A lander's hull has three short side panels of 1.5 mm sheet. Each needs a stiff top edge that also holds the deck. Three are needed a year.

Datum: the middle of the panel's top edge, on its inner face.

- The inner face is 467 mm long between corners. The next faces turn away by 60° and have edge members of their own.
- The panel has Ø3.3 rivet holes 14 mm below the edge, at ±70, ±125 and ±180 mm.
- A leg post outside is held by an M6 bolt at 0, also 14 mm below the edge.
- The deck lies on the top edge. Its M3 screws come down 14 mm inside the face, at ±150 mm.
- When a leg strokes, the post pushes inward at the M6 bolt with up to 800 N.
- Dry indoor use.

The edge needs one flange against the panel and one under the deck, so a stock 25 x 25 x 3 angle in 6063-T6 does it with only sawing, drilling and tapping.

The post's push bends the angle between the two deck screws: 800 N × 300 mm / 4 = 60 N m. With the M6 hole taken out, about 444 mm³ of section is left, which gives 135 MPa. The alloy yields at about 170.

The ends are mitred at 30°, half the turn between the faces. The rim is 455 mm long at its heel, which leaves 6 mm free at each corner, so a small error in length can't force the panels apart. The 3 mm flange gives M3 threads six turns, so the deck goes on from above without nuts inside the hull. The M6 hole is Ø6.6, and the rivet holes match the panel's.

CAD program (CadQuery, mm):

```python
"""Upper short rim, drawn upside down: from the middle of the panel's top edge, y points into the hull and z down."""

from math import radians, sqrt, tan
import cadquery as cq

LONG_R, SHORT_R = 578, 750  # from the middle to the long and the short faces
SHEET = 1.5
RIM, RIM_T, RIM_LINE, RIM_GAP, RIM_MITRE = 25, 3, 14, 6, 30
RIVET_HOLE = 3.3
SHORT_RIVETS = [s * y for s in (-1, 1) for y in (70, 125, 180)]
SHORT_SCREWS = (-150, 150)
RIM_SCREW = 3
CLEAR = {2: 2.4, 2.5: 2.9, 3: 3.4, 4: 4.5, 5: 5.5, 6: 6.6, 8: 9}


def holes(plane, points, d, depth):
    return cq.Workplane(plane).pushPoints(points).circle(d / 2).extrude(depth)


SHORT_RIM_L = round(2 * (2 * LONG_R - SHORT_R - SHEET) / sqrt(3)) - 2 * RIM_GAP
length = SHORT_RIM_L
rivets = SHORT_RIVETS
screws = SHORT_SCREWS
bolts = (0,)
bolt_d = 6

cut = RIM * tan(radians(RIM_MITRE))
result = (
    cq.Workplane("XY")
    .polyline([(-length / 2, 0), (length / 2, 0), (length / 2 - cut, RIM), (cut - length / 2, RIM)])
    .close()
    .extrude(RIM)
    .cut(
        cq.Workplane("XY", origin=(0, RIM_T, RIM_T))
        .box(length, RIM - RIM_T, RIM - RIM_T, centered=(True, False, False))
    )
    .cut(holes("XZ", [(x, RIM_LINE) for x in rivets], RIVET_HOLE, -RIM_T))
    .cut(holes("XY", [(x, RIM_LINE) for x in screws], RIM_SCREW, RIM_T))
    .cut(holes("XZ", [(x, RIM_LINE) for x in bolts], CLEAR[bolt_d], -RIM_T))
)
```
